This 150 mm long piece hangs in a press brake beam's jaw and passes 150 kN from a height-setting wedge to the punch shoulder; 3,000 a year work in oil mist. Heights run up from that shoulder and depths forward from the bend line: 13 x 30 mm tangs seat at +7 and -7, the jaw grips from +7 to +20 up to height 130 with its lip in a 10 x 3 mm groove at 111, and the wedge bears behind +7 at 81.5, sloping 1.5 degrees, its M8 lock screw travelling 26 mm at 91.5. Plates stand before +20 and behind -20, on M10 screws at height 47.5, two held here 48 mm off the middle and two passing through 22 mm off it, with 8 mm return springs 64 mm off it at 39.5 (front) and 47.5 (rear), while a 3.8 kN pad with 23 mm head, 10 mm stem and 20 mm disc springs works from the front at 67.

The bending load decides the section. Tangs at +7 and -7 leave a tongue 14 mm thick. Grinding run-outs 0.5 mm deep at its root reduce it to 13 mm, so 150,000 / (13 x 150) gives 77 MPa. That suits 42CrMo4, quenched and tempered, with the tongue induction hardened against wear from punches.

A forged blank follows the stepped section, and 3,000 a year pays for its die. It is then milled all over, with the steps running out at both ends, and the load and locating faces are ground.

The pad's bores step from 23 to 20.5 to 10 mm, so head and stem are both guided and the disc springs rest on a 3.5 mm floor. A 13 mm bore from the rear takes the screw on the stem's end. The wedge's lock screw sits in a 9 mm deep recess, which leaves a 4 mm web to clamp, and the ends of a 34 x 9 mm slot stop it after 26 mm. The pivot threads are 20 mm deep.

CAD program (OpenSCAD, mm):

```openscad
// Body. x is 0 at the punch shoulder and runs down, so heights are negative x;
// y runs along the beam from the middle, z forward from the bend line.

$fn = 96;

M8 = 8;
M10 = 10;
TANG = 13;
TANG_H = 30;
LENGTH = 150;
WORKING_HEIGHT = 100;
HEIGHT = WORKING_HEIGHT + TANG_H;
FACE = 20;  // front and rear face
SEAT = 7;  // locating faces of tongue and flange
LAND = SEAT + TANG;  // both plates stand square on a tang, with their lands flat on it
TONGUE = 33.5;
RUN_OUT_W = 3;  // for the grinding wheel, at the tongue's root
RUN_OUT = 0.5;
GROOVE_X = -111;  // for the lip of the beam's jaw: wider and higher than a punch's
GROOVE_W = 10;
GROOVE_DEPTH = 3;
EDGE = 0.5;
SLOPE_X = -81.5;  // the wedge's seat in the middle, and its angle
SLOPE = 1.5;
RECESS_X = -91.5;
RECESS_W = 21;
RECESS_L = 52;
RECESS_R = 4.5;
RECESS_DEPTH = 9;
RECESS_EDGE = 1;
WEDGE_T = WORKING_HEIGHT + SLOPE_X;
WEDGE_TRAVEL = 13;  // to each side
WEDGE_L = LENGTH + 2 * WEDGE_TRAVEL;
WEDGE_SLOT_W = 9;
WEDGE_SLOT_L = 2 * WEDGE_TRAVEL + M8;
ROW_X = -47.5;
PIVOT_Y = 48;
REAR_Y = 22;
PIVOTS = [for (side = [-1, 1]) [ROW_X, side * PIVOT_Y]];
REAR_SCREWS = [for (side = [-1, 1]) [ROW_X, side * REAR_Y]];
PIVOT_THREAD = 20;
PIVOT_CORE = 8.5;
PIVOT_DEPTH = 24;
REAR_IN = LAND + 0.5;
REAR_HOLE = 10.5;  // the body guides its screws, so that the slack plate stays square
CAM_X = -67;
PAD_STROKE = 0.8;
PAD_HOLE = 23;
STEM_HOLE = 10;
DISC_SET_T = 3.3;
DISC_DISH = 0.24;
DISC_SETS = 6;
PACK_HOLE = 20.5;
PACK_Z = -7.5;
PACK_H = DISC_SETS * (DISC_SET_T + DISC_DISH);
PAD_STOP_Z = PACK_Z + PACK_H - PAD_STROKE;
STEM_Z = -11;  // a screw and washer, tight on the stem's end, hold the preload
PAD_SCREW_HOLE = 13;
RETURN_SPRING_FITTED_LENGTH = 17;
RETURN_X = -39.5;
RETURN_Y = 64;
FRONT_RETURNS = [for (side = [-1, 1]) [RETURN_X, side * RETURN_Y]];  // below the pivots: they rock the nose open
REAR_RETURNS = [for (side = [-1, 1]) [ROW_X, side * RETURN_Y]];  // in line with the screws: they lift the plate square
RETURN_HOLE = 9;
SPRING_SEAT = 1;
FRONT_POCKET_Z = 5.6;
REAR_POCKET_Z = RETURN_SPRING_FITTED_LENGTH - REAR_IN - SPRING_SEAT;
eps = 0.01;

module section() {
    difference() {
        polygon([
            [0, -SEAT + EDGE], [0, SEAT - EDGE], [-EDGE, SEAT],
            [-TONGUE, SEAT],
            [-TONGUE, FACE - EDGE], [-TONGUE - EDGE, FACE],
            [-HEIGHT + EDGE, FACE], [-HEIGHT, FACE - EDGE],
            [-HEIGHT, SEAT + EDGE], [-HEIGHT + EDGE, SEAT],
            [RECESS_X, SEAT], [RECESS_X, -FACE],
            [-TONGUE - EDGE, -FACE], [-TONGUE, -FACE + EDGE],
            [-TONGUE, -SEAT], [-EDGE, -SEAT]
        ]);
        translate([GROOVE_X, FACE])
            square([GROOVE_W, 2 * GROOVE_DEPTH], center = true);
        for (side = [-1, 1])
            translate([RUN_OUT_W / 2 - TONGUE, side * (SEAT + RUN_OUT)])
                offset(r = RUN_OUT)
                    square([RUN_OUT_W - 2 * RUN_OUT, 2 * RUN_OUT], center = true);
    }
}

// round hole between two depths
module bore(d, bottom, top) {
    translate([0, 0, bottom])
        cylinder(d = d, h = top - bottom);
}

module recess_corners() {
    for (x = [-1, 1], y = [-1, 1])
        translate([x * (RECESS_W / 2 - RECESS_R), y * (RECESS_L / 2 - RECESS_R), 0])
            children();
}

module recess() {
    translate([RECESS_X, 0, FACE - RECESS_DEPTH])
        hull() recess_corners()
            cylinder(r = RECESS_R, h = RECESS_DEPTH + eps);
    translate([RECESS_X, 0, FACE - RECESS_EDGE])
        hull() recess_corners()
            cylinder(r1 = RECESS_R, r2 = RECESS_R + RECESS_EDGE + eps, h = RECESS_EDGE + eps);
}

module wedge_slot() {
    translate([RECESS_X, 0, 0])
        rotate([0, 0, -SLOPE])
            hull()
                for (side = [-1, 1])
                    translate([0, side * (WEDGE_SLOT_L - WEDGE_SLOT_W) / 2, 0])
                        bore(WEDGE_SLOT_W, SEAT - eps, FACE + eps);
}

module body() {
    difference() {
        rotate([90, 0, 0])
            linear_extrude(LENGTH, center = true)
                section();

        // the wedge's seat
        translate([SLOPE_X, 0, SEAT])
            rotate([0, 0, -SLOPE])
                translate([-WEDGE_T, -WEDGE_L / 2, -2 * FACE])
                    cube([WEDGE_T, WEDGE_L, 2 * FACE]);

        recess();
        wedge_slot();  // its ends stop the wedge's M8 screw

        for (p = PIVOTS)
            translate(p) {
                bore(M10, FACE - PIVOT_THREAD, FACE + eps);
                bore(PIVOT_CORE, FACE - PIVOT_DEPTH, FACE + eps);
            }

        for (p = REAR_SCREWS)
            translate(p)
                bore(REAR_HOLE, -FACE - eps, FACE + eps);

        // for the pad and its disc springs
        translate([CAM_X, 0, 0]) {
            bore(STEM_HOLE, -FACE - eps, FACE + eps);
            bore(PACK_HOLE, PACK_Z, FACE + eps);
            bore(PAD_HOLE, PAD_STOP_Z, FACE + eps);
            bore(PAD_SCREW_HOLE, -FACE - eps, STEM_Z);
        }

        for (p = FRONT_RETURNS)
            translate(p)
                bore(RETURN_HOLE, FRONT_POCKET_Z, FACE + eps);

        for (p = REAR_RETURNS)
            translate(p)
                bore(RETURN_HOLE, -FACE - eps, REAR_POCKET_Z);
    }
}

body();
```
